Solar cells on a probe's folding panel need a light, flat face to be bonded to. Everything is measured from the panel's hinge line, with y from its centre line. The cells' side of the face lies at z = 54.

The cells cover x = 123 to 1,915 and y = ±440, apart from a bare strip between x = 559 and 597. They weigh 2.2 kg. Corrugated sheets are bonded behind the face, with flats 26 mm wide every 72 mm. Light angles run round the back of its edges. Spars behind these carry the bending.

In the bare strip two launch brackets stand on the face, each held from behind by two M4 screws at x = 573 and 583, y = ±179. The cells' leads go through to the back at (578, 0), as a bundle up to 8 mm thick. It is hot in sunlight and cold in shadow. We make 12 a year.

The corrugations and spars do the structural work, so this sheet can be as thin as its spans allow. Between the bonded flats only 72 - 26 = 46 mm is free, and 0.5 mm is stiff enough over that to carry glued cells. It comes to 1.64 m² x 0.5 mm x 2.68 = 2.2 kg. At 1 mm it would weigh 4.4, twice as much as the cells.

I cut it in one piece from 5052-H32, 1,814 x 902 mm, which fits a standard 2 x 1 m sheet and leaves no seam under the brittle cells. That gives about 11 mm of border round them, which covers the edge angles behind.

The few holes all lie in the bare strip: four of 4.5 mm for the bracket screws, and one of 12 mm for the leads. That last one takes a silicone grommet with an 8 mm bore, glued in, whose wall is (12 - 8) / 2 = 2 mm thick. A 9 mm hole would let the bundle through, but leaves only (9 - 8) / 2 = 0.5 mm round it, no room for a grommet, and the bare edge of so thin a sheet can cut the leads' insulation as they shake at launch. The corners have a 2 mm radius. The sheet stays flat, with no bends, and is painted white to reflect sunlight where no cell covers it.

The model, in OpenSCAD:

```openscad
// Panel skin.

$fn = 96;

PANEL_L = 1814;
PANEL_W = 902;
ROOT = 112;
FACE = 54;
SKIN_T = 0.5;
STRIP_X = 578;
BRACKET_Y = 190;
CORNER_R = 2;

BRACKET_SCREWS = [for (x = [-5, 5]) [x, -11]];  // inboard of the spar, where a driver reaches them from the panel's back

module oblong(xs, ys, radius) {
    offset(r = radius)
        offset(delta = -radius)
            translate([xs[0], ys[0]])
                square([xs[1] - xs[0], ys[1] - ys[0]]);
}

module bracket_seats() {
    for (s = [-1, 1])
        translate([STRIP_X, s * BRACKET_Y])
            rotate(90 - 90 * s)
                children();
}

translate([0, 0, FACE - SKIN_T])
    linear_extrude(height = SKIN_T)
        difference() {
            oblong([ROOT, ROOT + PANEL_L], [-PANEL_W / 2, PANEL_W / 2], CORNER_R);

            bracket_seats()
                for (spot = BRACKET_SCREWS)
                    translate(spot)
                        circle(d = 4.5);

            // the cells' leads pass here, in a glued-in grommet with an 8 mm bore
            translate([STRIP_X, 0])
                circle(d = 12);
        }
```
